Two of these stiffen the sheet-steel floor of a 70 kg wheeled robot, one just ahead of the wheel-bearing housings and one just behind. That makes 400 a year.

Datum: the robot's centre line, on the underside of the floor. The floor is 2.5 mm mild steel, and the rib is welded to it crosswise. The housings are bolted under the floor between 168 and 230 mm from the centre, with their screws at 190 and 210 mm, and their sides stand 2 mm from the ribs. The wheel covers begin at 224.5 mm. Motor leads, 9 mm thick, cross beneath with their centres 38 mm below the floor.

Each wheel pushes up with 700 N at 252.5 mm, and the ground may push it sideways with 250 N, 128 mm below the floor. Inboard of 140 mm a bulkhead helps; outboard of that, the pair of ribs carries the bending alone. The frame is powder-coated after welding.

At 140 mm from the centre the bending is 700 × 0.1125 + 250 × 0.128 = 111 N m, or 55 N m for each rib. Depth is what resists it, and the motor leads limit depth to about 33 mm. I take 30 mm, which leaves roughly 3 mm above them.

A plate 2 mm thick and 30 mm deep has a section modulus of 2 × 30² / 6 = 300 mm³, so the stress is 185 MPa without counting the floor. Mild steel S235 carries that and welds to the floor without trouble. Beside the housings the weld goes only on the face turned away from them, since a fillet in the 2 mm gap would foul the housing.

The rib is 444 mm long, which keeps its ends 2.5 mm clear of the wheel covers. Over the last 30 mm at each end it tapers to 8 mm, since the bolted housing carries the bending there.

It is one flat laser-cut blank, the same for both places. A folded channel would be stiffer sideways, but the welded floor already holds the top edge.

CAD program (CadQuery, mm):

```python
"""Floor rib, drawn lying flat: x runs across the robot from its centre line, y is up from the underside of the floor."""

import cadquery as cq

RIB_Y = 222
RIB_H = 30
RIB_T = 2

rib = (
    cq.Workplane("XY")
    .polyline([(30 - RIB_Y, -RIB_H), (RIB_Y - 30, -RIB_H), (RIB_Y, -8), (RIB_Y, 0), (-RIB_Y, 0), (-RIB_Y, -8)])
    .close()
    .extrude(RIB_T)
    .edges("|Z and >>Y[2]").fillet(3)
    .edges("|Z and <<Y").fillet(10)
)

result = rib
```
